Design the motor-side wall of a blower casing. It closes the casing and is also its only support: casing, inlet and guard, about 4 kg by estimate, hang from the motor through it. The outlet is on a flexible connector.

Datum is the shaft at the wall's inner face, seen from the inlet; x right, z up, in mm.
- Motor: flange with a 70 spigot, 2.5 long, and four M6 threads on an 85 circle at 45°.
- Wheel: its back runs 8 inside the wall at 2800 rpm.
- Casing strip, 1.21 steel, standing on the wall. Its inner face reaches x = −122 and 134.6, z = −130 and 116, and is bent to a radius of 131 at the lower right, 124 at the lower left and 119 at the upper left. The outlet rises from x = 30 to 122 and ends at z = 222.3.
- Room: a filter at x = −134, a cabinet wall at x = 146.8. The blower rocks slightly on rubber.

Humidity reaches 85%. 600 a year.

This wall is a flat plate, so laser cutting makes outline and holes in one go and no tool is needed.

I use 2.66 mm DC01. The whole casing hangs from it, and it is (2.66 / 1.21)³ = 10.6 times as stiff in bending as the strip's sheet. It also takes the full 2.5 mm length of the motor's spigot, so the spigot doesn't project toward the wheel.

The spigot sits in a 70.2 mm hole, which centres the casing on the shaft. Four 6.6 mm holes on 85 mm take the M6 screws from inside. With heads 3.3 mm high, 4.7 mm stays free to the wheel.

The outline follows the strip round the left, bottom and right and stands at least 2.8 mm outside it. That ledge takes the weld. The plate then reaches x = −126 and 139, some 8 mm from the filter and from the cabinet wall.

It is zinc plated after welding, against the damp.

CAD program (CadQuery, mm):

```python
"""Motor cheek."""

import cadquery as cq

SKIN = 1.21
STIFF = 1.52
CHEEK = 2.66
CLEAR = {3: 3.4, 4: 4.5, 5: 5.5, 6: 6.6, 8: 9}  # ISO 273 medium
LOW_SEAM = 600
MID_RAIL = 60
FAN_DECK_Z = LOW_SEAM - MID_RAIL / 2
FAN_AT = (152, -22, 300)  # the shaft's place in the cabinet, z from the floor; the casing stands 8.5 from the filter and 8 from the cabinet wall, rocks by 0.9, and the bolts under the motor and its stand float by 1.5
SCROLL_RIM = 4
INLET_D = 244
OUTLET_X = (30, 122)
CONNECTOR_H = 45
OUTLET_Z = FAN_DECK_Z - SKIN - CONNECTOR_H - STIFF - FAN_AT[2]
SPIRAL = [(143, -130, 131), (-122, -130, 124), (-122, 116, 119), (33, 116, 100), (71, 89, 3)]
MOTOR_SPIGOT = 70
MOTOR_PCD = 85


def cheek_outline():
    """The corners as (x, z, radius)."""
    (right, low, first), (left, _, second), (_, _, third) = SPIRAL[:3]
    rim, neck, high = SCROLL_RIM, OUTLET_X[0] - SCROLL_RIM, INLET_D / 2 + 2
    return [(OUTLET_X[1] + rim, OUTLET_Z, 0), (right + rim, low - rim, first + rim), (left - rim, low - rim, second + rim),
            (left - rim, high, third + rim), (neck, high, 10), (neck, OUTLET_Z, 0)]


def make_motor_cheek():
    corners = cheek_outline()
    cheek = cq.Workplane("XZ").polyline([(x, z) for x, z, _ in corners]).close().extrude(-CHEEK)
    for x, z, radius in corners:
        if radius:
            cheek = cheek.edges(cq.selectors.NearestToPointSelector((x, CHEEK / 2, z))).fillet(radius)
    return (
        cheek.copyWorkplane(cq.Workplane("XZ"))
        .hole(MOTOR_SPIGOT + 0.2)  # IEC 60072 face FT85
        .copyWorkplane(cq.Workplane("XZ"))
        .polarArray(MOTOR_PCD / 2, 45, 360, 4)
        .hole(CLEAR[6])
    )


result = make_motor_cheek()
```
